We need the driving half of a gear pair that tilts a 2 kg screen head and holds it there with the motor off.

The other half is an acetal wheel: 40 teeth, normal module 1.5, 20° pressure angle, 10 mm wide, pitch diameter about 60. Its axis crosses yours at 90°, 40.5 mm away. One turn of yours must move it one tooth, right hand.

Yours stands upright. From the height of the wheel's axis, two 688 bearings (bore 8, inner ring 10.6 across) lie from 17 to 22 mm above and below. A coupling, bore 8, takes the lowest 7 mm of the shaft, from −34 to −27, and grips with an M3 set screw.

The motor gives 0.2 N m at 400 rpm. A clutch in the wheel slips at 5 N m, which puts 167 N along your axis. No lubricant; 800 a year.

One tooth a turn means a single-start worm, and the centre distance puts its pitch diameter at about 2 × 40.5 − 60 = 21 mm. With a lead of 4.72 mm the lead angle is atan(4.72 / 66) = 4.1°. Its tangent, 0.07, lies well under the friction of dry steel on acetal, about 0.2, so the head cannot drive the worm back.

Worm and shaft are one piece of C45, turned and threaded, then hardened and ground on the journals. The thread is 26 mm long. A 4 mm chamfer at each end lets it run out gently and leaves 18 mm at full height, nearly four turns.

Beyond it the shaft is 10 mm thick up to the bearings. That makes a shoulder which passes the 167 N to the inner ring without touching the seal. The journals are 8 mm. The lower one runs on to the coupling, with a flat 0.5 mm deep for the set screw. Centres in both ends serve the grinding.

The model, in CadQuery:

```python
"""Worm. Single start, right hand. Its foot, ground with the journals, has a flat for the coupling."""

import cadquery as cq
from math import radians, tan

HINGE_Z = 1170
MODULE = 1.5
WORM_D = 21
WORM_L = 26
LEAD = 4.72
BACKLASH = 0.1
PIN_SEAT = 10
WORM_CENTRE = 2
WORM_FLAT = (0.5, 7)
BEARING_688 = (8, 16, 5, 10.6)
BEARER_GAP = 17
MOTOR_Z = 1118
COUPLING_L = 20
COUPLING_Z = MOTOR_Z + 5
COUPLING_HUB = 7
WORM_FOOT = COUPLING_Z + COUPLING_L - COUPLING_HUB

WORM_TIP, WORM_ROOT = WORM_D / 2 + MODULE, WORM_D / 2 - 1.25 * MODULE
WORM_CHAMFER = 4
WORM_ENDS = (WORM_FOOT - HINGE_Z, BEARER_GAP + BEARING_688[2] + 1)


def worm_gap(r):
    """Half the width of the worm's groove at that radius."""
    return LEAD / 4 + BACKLASH / 2 + (r - WORM_D / 2) * tan(radians(20))


def end(z, out):
    return [
        (0, z - out * WORM_CENTRE),
        (WORM_CENTRE * tan(radians(30)), z),
        (journal - 0.4, z),
        (journal, z - out * 0.4),
    ]


(low, high), journal, collar, half = WORM_ENDS, BEARING_688[0] / 2, PIN_SEAT / 2, WORM_L / 2
shank = [
    (journal, BEARER_GAP),
    (collar, BEARER_GAP),
    (collar, half),
    (WORM_TIP - WORM_CHAMFER, half),
    (WORM_TIP, half - WORM_CHAMFER),
]

worm = (
    cq.Workplane("XZ")
    .polyline([*end(high, 1), *shank, *((r, -z) for r, z in shank[::-1]), *end(low, -1)[::-1]])
    .close()
    .revolve(360, (0, 0, 0), (0, 1, 0))
)

groove = (
    cq.Workplane("XZ")
    .polyline([
        (WORM_ROOT, -worm_gap(WORM_ROOT)),
        (WORM_TIP + 0.2, -worm_gap(WORM_TIP + 0.2)),
        (WORM_TIP + 0.2, worm_gap(WORM_TIP + 0.2)),
        (WORM_ROOT, worm_gap(WORM_ROOT)),
    ])
    .close()
    .sweep(cq.Wire.makeHelix(LEAD, LEAD, WORM_D / 2), isFrenet=True)
)
for turn in range(-3, 3):
    worm = worm.cut(groove.translate((0, 0, turn * LEAD)))

flat = (
    cq.Workplane("XY", origin=(-journal, 0, low))
    .rect(2 * WORM_FLAT[0], 2 * journal)
    .extrude(WORM_FLAT[1])
)
worm = worm.cut(flat)

result = worm
```
